Between the two side plates of a rack lift we need a part that ties them together, guides the lift and holds two cameras on the vehicle's vertical axis, one looking up and one down. Dimensions are from that axis; x is forward, y left, heights are above the floor.

The side plates are 20 thick, centred on y ±130, with top faces at 177, milled from x -40 to 40 and higher beyond, and M8 threads at x ±27. Guide bushes stand at (0, ±160): body 38, flange 50 square with its corners cut to a 64 circle, four 5.5 mm holes on a 52 circle, flange on top. Each camera has two 4.5 mm holes at y ±32 in a 3 mm foot.

The raised lift pushes each guide forward or back with up to 1.7 kN, at a height of 297. Outside y ±158 the lift's rear arms swing in to x -33. Dry indoor air. 1,500 a year.

Everything here lies on one plane, so a flat plate will do: 12 mm 6061-T6, laser cut, then bored, drilled and tapped in one set-up, so that the guide bores stand true to each other. It is anodised.

The thickness follows from the guides. 1.7 kN acts 114 mm above the plate's middle and twists its end with 194 Nm. Beside the side plate the section is 72 mm wide less two screw holes, so that is about 85 MPa of shear, roughly half of what the alloy bears before it yields.

Between the side plates it stays 72 wide. Beyond them it narrows to 54, which clears the arms by 6 mm and still carries the 50 mm flanges. The overall length is 376. The cameras share two M4 threads that go right through, one screwed in from each face, so both sit on the same axis. Four plain 9 mm holes take the screws into the side plates.

The model, in CadQuery:

```python
"""Bridge. Ties the side plates (cheeks) together, and carries the guide bushes and the two code cameras, back to back.
Z is measured up from the plate's underside, which lies 177 above the floor."""

import math
import cadquery as cq

cheek_y = 120
cheek_t = 20
bridge_t = 12
bridge_screw_x = 27
guide_y = 160
guide_bush_d = 38
guide_screw_r = 26
camera_ear = 32
clear = {3: 3.4, 4: 4.5, 5: 5.5, 6: 6.6, 8: 9}


def polar(r, angle, about=(0, 0)):
    return about[0] + r * math.cos(math.radians(angle)), about[1] + r * math.sin(math.radians(angle))


def ring_of(r, count, first=0, about=(0, 0)):
    return [polar(r, first + 360 * k / count, about) for k in range(count)]


def corners(x, y, about=(0, 0)):
    return [(about[0] + i * x, about[1] + j * y) for i, j in ((1, 1), (-1, 1), (-1, -1), (1, -1))]


cheek_mid = cheek_y + cheek_t / 2
bridge_half = 40
guides = [(0, guide_y), (0, -guide_y)]
guide_screws = [p for g in guides for p in ring_of(guide_screw_r, 4, 45, g)]
bridge_screws = corners(bridge_screw_x, cheek_mid)
camera_screws = [(0, camera_ear), (0, -camera_ear)]
bridge_size, bridge_end = (2 * bridge_half - 8, 2 * (guide_y + 28)), 54  # its ends are narrower, to pass the rear arms

half = [(bridge_size[0] / 2, cheek_y + cheek_t + 2), (bridge_end / 2, cheek_y + cheek_t + 14), (bridge_end / 2, bridge_size[1] / 2)]
right = [(x, -y) for x, y in reversed(half)] + half

result = (
    cq.Workplane("XY")
    .polyline(right + [(-x, -y) for x, y in right])
    .close()
    .extrude(bridge_t)
    .edges("|Z")
    .fillet(10)
    .faces(">Z")
    .workplane(origin=(0, 0, bridge_t))
    .pushPoints(guides)
    .cskHole(guide_bush_d, guide_bush_d + 2 * 0.5, 90)
    .pushPoints(guide_screws)
    .hole(5)
    .pushPoints(camera_screws)
    .hole(4)
    .pushPoints(bridge_screws)
    .hole(clear[8])
)
```
